Design the left wooden side member of a hotel armchair's seat; it is seen and touched, so it must look like furniture. Lengths run backward from midway between the two cross bars under the seat, heights from the floor. A steel bracket lies against its inner face with M6 screws at (−175, 400), (0, 395), (120, 372) and (230, 380) mm. A 20 mm thick back post stands on its top from 155 to 300 mm, and a wooden cheek of the same thickness covers its outer face at the rear, ending in a curve of 80 mm radius about (221, 373). A person leaning on the arm brings 750 N down at −95 mm. Nothing may hang below 290 mm. Steam and wet hands are normal. Twenty are made a year.

Beech, 20 mm thick to match the post, is routed to outline and varnished. The side view is a tapering bar: a 43 mm radius nose at the front, and at the rear the cheek's 80 mm curve, so the two lower edges run together. It reaches down to 293 mm. Behind, the top is squared out to carry the post's foot.

The arm's load acts 139 mm ahead of the four screws' centre. That adds 104 N m, and the front screw takes about 440 N. Threads cut in wood would wear, so each screw gets a steel insert in a 10 mm hole, 15 mm deep, which leaves the outer face whole.

Four countersunk holes let the cheek be screwed on from inside, out of sight. The heads must lie flush, because the bracket covers one of them. Both faces have 6 mm rounded edges for the hand.

The model, in build123d:

```python
"""Side rail left, laid flat: x is the length backward, y the height from the floor, and z runs outward from the inner face."""

from itertools import groupby
from math import acos, pi
from typing import NamedTuple
from build123d import *

UP = (0, 0, 1)
DOWN = (0, 0, -1)
CLEAR = {3: 3.2, 4: 4.5, 5: 5.5, 6: 6.6, 8: 9, 10: 11}
WOOD = 20
RAIL_EDGE = 6
RAIL_NOSE, HEEL = (-206, 406, 43), (221, 373, 80)  # length, height, radius
POST_FOOT = (155, 300)
CHEEK_SCREWS = [(y, z) for y in (200, 260) for z in (335, 425)] + [(205, 480), (265, 530)]
RAIL_BOLTS = [(-175, 400), (0, 395), (120, 372), (230, 380)]


class Bore(NamedTuple):
    """A drilled hole. With tap, d and depth are the thread's."""
    at: tuple
    way: tuple
    d: float
    depth: float
    tap: float = 0
    blind: bool = False
    sink: float = 0


def drill(holes):
    for (d, depth, tap, blind, sink), alike in groupby(holes, lambda hole: hole[2:]):
        with Locations(*[Plane(hole.at, z_dir=-Vector(hole.way)) for hole in alike]):
            if sink:
                CounterSinkHole(d / 2, sink / 2, depth, 90)
            else:
                Cylinder(d / 2, depth, align=(Align.CENTER, Align.CENTER, Align.MAX), mode=Mode.SUBTRACT)
            if tap and blind:
                Cylinder((d - tap) / 2, depth + 3 * tap, align=(Align.CENTER, Align.CENTER, Align.MAX), mode=Mode.SUBTRACT)


def outline(points, plane=Plane.XY):
    """A polygon; a third number rounds that corner."""
    with BuildSketch() as sketch:
        with BuildLine():
            Polyline([p[:2] for p in points], close=True)
        make_face()
        for p in points:
            if len(p) > 2:
                fillet(sketch.vertices().sort_by_distance((*p[:2], 0))[0], p[2])
    face = sketch.face()
    return plane * (face if face.normal_at().Z > 0 else -face)


def lozenge(a, b):
    """Two circles (x, y, radius) and their common tangents."""
    along = Vector(b[0] - a[0], b[1] - a[1])
    turn = acos((a[2] - b[2]) / along.length) * 180 / pi
    rim = lambda c, angle: Vector(c[:2]) + along.normalized().rotate(Axis.Z, angle) * c[2]
    with BuildSketch() as sketch:
        with BuildLine():
            ThreePointArc(rim(a, turn), rim(a, 180), rim(a, -turn))
            Line(rim(a, -turn), rim(b, -turn))
            ThreePointArc(rim(b, -turn), rim(b, 0), rim(b, turn))
            Line(rim(b, turn), rim(a, turn))
        make_face()
    return sketch.face()


INSERT_PILOT = {4: 7, 6: 10}


def side_rail_outline():
    with BuildSketch() as sketch:
        add(lozenge(RAIL_NOSE, HEEL))
        add(outline([(HEEL[0], HEEL[1]), (HEEL[0] + HEEL[2], HEEL[1]), (HEEL[0] + HEEL[2], rail_top(HEEL[0] + HEEL[2]), 8), (POST_FOOT[0], rail_top(POST_FOOT[0]))]))
    return sketch.face()


def rail_top(y):
    edge = lozenge(RAIL_NOSE, HEEL).edges().filter_by(GeomType.LINE).sort_by(Axis.Y)[-1]
    return (edge @ 0).Y + (y - (edge @ 0).X) * (edge % 0).Y / (edge % 0).X


def wood_screw_hole(y, z, depth=WOOD):
    return Bore((y, z, 0), UP, CLEAR[4], depth, sink=8)


SIDE_RAIL_HOLES = [Bore((y, z, 0), UP, INSERT_PILOT[6], 15, blind=True) for y, z in RAIL_BOLTS] + [wood_screw_hole(*p) for p in CHEEK_SCREWS[:4]]
face = side_rail_outline()
thickness = WOOD
edge = RAIL_EDGE
pockets = ()
holes = SIDE_RAIL_HOLES
both = True

with BuildPart() as part:
    extrude(face, thickness, dir=UP)
    if edge:
        rims = part.edges().group_by(Axis.Z)
        fillet(rims[0] + rims[-1] if both else rims[-1], edge)
    for floor in pockets:
        extrude(floor, thickness, dir=DOWN, mode=Mode.SUBTRACT)
    drill(holes)

result = part.part
```
